- Distributes air in a bench instrument: one pump line feeds two valves, each valve serves its own hose, and a sensor reads the pump line.
- Stands on a 6 mm deck, the datum, which has two M4 threads 44 apart.
- Valves: two 3/2 solenoid valves with gaskets, each on a foot of 28 x 10 mm. Ports are 8 apart on the foot's long axis, and M2 screws 22 apart go 4 deep.
- Fittings: three M5 hose barbs, 7 across flats, threads 5 long.
- Sensor: M5 thread 5 long, hexagon 11 across flats.
- Dry air only, -0.3 to +1 bar, at room temperature.
- Leaks spoil the pressure reading, so joints should be few.
- 300 a year.

One drilled block replaces tees and loose hoses. It is milled from aluminium, 30 x 56 x 19 mm, and left bare.

A 3.5 mm gallery runs the whole length, with an M5 thread at each end: pump at one, sensor at the other. No plug is needed. It lies 7 mm above the deck because the sensor's hexagon is 12.7 mm over its corners and must clear it.

The valves stand side by side on top, 20 mm apart. Under each, one 1.5 mm hole drops into the gallery and the other into a cross bore that ends in an M5 outlet on the side. The cross bores stop about 4 mm short of the gallery. The 19 mm height leaves 3.5 mm between the M2 threads above and the M5 threads below. Two 4.5 mm holes beside the gallery take the deck screws.

The part in build123d (millimetres):

```python
"""Manifold."""

from build123d import *

UP = (0, 0, 1)
LEFT = (-1, 0, 0)
RIGHT = (1, 0, 0)
BACK = (0, 1, 0)
SIDES, CUT = (-1, 1), Mode.SUBTRACT
CLEAR = {2: 2.4, 2.5: 2.9, 3: 3.4, 4: 4.5, 5: 5.5, 6: 6.6}  # clearance holes; tapped holes are drawn at the thread's size


def grid(dx, dy, x=0, y=0):
    """The corners of a rectangle about x, y, or a pair of points if one side is 0."""
    return sorted({(x + i * dx / 2, y + j * dy / 2) for i in SIDES for j in SIDES})


def at(x, y, z, way=UP, x_dir=None):
    return Location(Plane((x, y, z), x_dir or (BACK if way[0] else RIGHT), way))


def on(points, z, way=UP, frame=Location()):
    return [frame * at(x, y, z, way) for x, y in points]


MANIFOLD_SIZE = (30, 56, 19)
GALLERY_X = 4
GALLERY_Z = 7
MANIFOLD_BOLTS = grid(0, 44, -8)
VALVES = grid(0, 20)
VALVE_BOLTS = grid(22, 0)


def box(x0, x1, y0, y1, z0, z1, mode=Mode.ADD, r=0):
    """A block between limits, its upright corners rounded by r."""
    with BuildPart(mode=Mode.PRIVATE) as block:
        with Locations((x0, y0, z0)):
            Box(x1 - x0, y1 - y0, z1 - z0, align=Align.MIN)
        if r:
            fillet(block.edges().filter_by(Axis.Z), r)
    add(block.part, mode=mode)


def slab(length, width, z0, z1, mode=Mode.ADD, r=0):
    box(-length / 2, length / 2, -width / 2, width / 2, z0, z1, mode, r)


def rod(d, z0, z1, places=((0, 0),), mode=Mode.ADD):
    with Locations(*places), Locations((0, 0, (z0 + z1) / 2)):
        Cylinder(d / 2, z1 - z0, mode=mode)


def holes(d, depth, places):
    rod(d, -depth, 0, places, CUT)


OUTLETS = [at(-MANIFOLD_SIZE[0] / 2, y, GALLERY_Z, LEFT) for _, y in VALVES]
GALLERY = [at(GALLERY_X, s * MANIFOLD_SIZE[1] / 2, GALLERY_Z, (0, s, 0)) for s in SIDES]  # from the pump; to the sensor

length, width, height = MANIFOLD_SIZE
with BuildPart() as manifold:
    slab(length, width, 0, height, r=2)
    holes(3.5, width, GALLERY[:1])
    holes(3.5, length / 2 - GALLERY_X + 2, OUTLETS)
    holes(5, 8, GALLERY + OUTLETS)
    for _, y in VALVES:
        holes(1.5, height - GALLERY_Z, on(grid(2 * GALLERY_X, 0, 0, y), height))
        holes(2, 6, on(VALVE_BOLTS, height, UP, Pos(0, y, 0)))
    holes(CLEAR[4], height, on(MANIFOLD_BOLTS, height))

result = manifold.part
```
